Filter panel for the narrow end of a pool cleaner's debris basket. It must hold back grains of 0.1 mm while the pump draws water through at up to 0.05 bar.

A plastic frame is moulded round the panel, which lies flush with the inside of a 2 mm wall. Heights count from the basket's foot, widths from the robot's middle. The wall's inside spans 53.4 to 93.1 mm at height 5, and 50.6 to 123.1 mm at height 166. It has two windows, at heights 10 to 82 and 88 to 161. Their sides run straight from 61.3 and 86.1 mm at height 10 to 58.7 and 114.1 mm at height 161.

The frame's plastic must grip the panel all round each window, and the panel must keep out of the basket's corners. Owners hose it clean. With four in each robot, we need 120,000 a year.

Woven cloth with 100 micron openings does the filtering, and at 0.5 mm it leaves 1.5 mm of the wall behind it for plastic. One panel covers both windows; the 6 mm bar between them then holds it in the middle as well.

The outline is a trapezium that follows the windows. It is 161 mm high, 31.7 mm wide at the foot and 64.5 mm at the top. That gives the frame 4 mm of cloth to grip along the sides of the windows and 5 mm above and below. The edges also stay 4 mm short of the basket's inner corners, so the cloth lies flat in the mould and does not ride up a radius.

There are no holes or tabs. A steel-rule die cuts the four straight edges in one stroke, and the moulded frame then seals them against fraying.

CAD program (OpenSCAD, mm):

```openscad
// End mesh.

$fn = 96;

WALL = 2.5;
FLOOR_Z = 17;
WELL_TOP = 197;
WELL_Y = [95, 128];  // inner face of the robot's tub, 2 mm beyond the basket's outer long side, at the tub's floor and at its top
WELL_SLOPE = (WELL_Y[1] - WELL_Y[0]) / (WELL_TOP - FLOOR_Z - WALL);
BASKET_Y = [51.5, 48.5];
BASKET_FOOT = 26;
MESH = 0.5;

function well_y(z) = WELL_Y[0] + (z - FLOOR_Z - WALL) * WELL_SLOPE;

// Inner side and outer side of the basket at a height.
function basket_sides(z, inset = 0) =
    let (t = (z - BASKET_FOOT) / (WELL_TOP - BASKET_FOOT))
    [BASKET_Y[0] + t * (BASKET_Y[1] - BASKET_Y[0]) + inset, well_y(z) - 2 - inset];

function round_tenth(x) = round(x * 10) / 10;

function mesh_corners() =
    let (
        z0 = BASKET_FOOT + 5,
        z1 = WELL_TOP - 5,
        low = basket_sides(z0, 6),
        high = basket_sides(z1, 6)
    )
    [
        [round_tenth(low[0]), z0 - BASKET_FOOT],
        [round_tenth(low[1]), z0 - BASKET_FOOT],
        [round_tenth(high[1]), z1 - BASKET_FOOT],
        [round_tenth(high[0]), z1 - BASKET_FOOT]
    ];

// Woven filter cloth with 100 micron openings, drawn as a closed sheet
linear_extrude(height = MESH)
    polygon(mesh_corners());
```
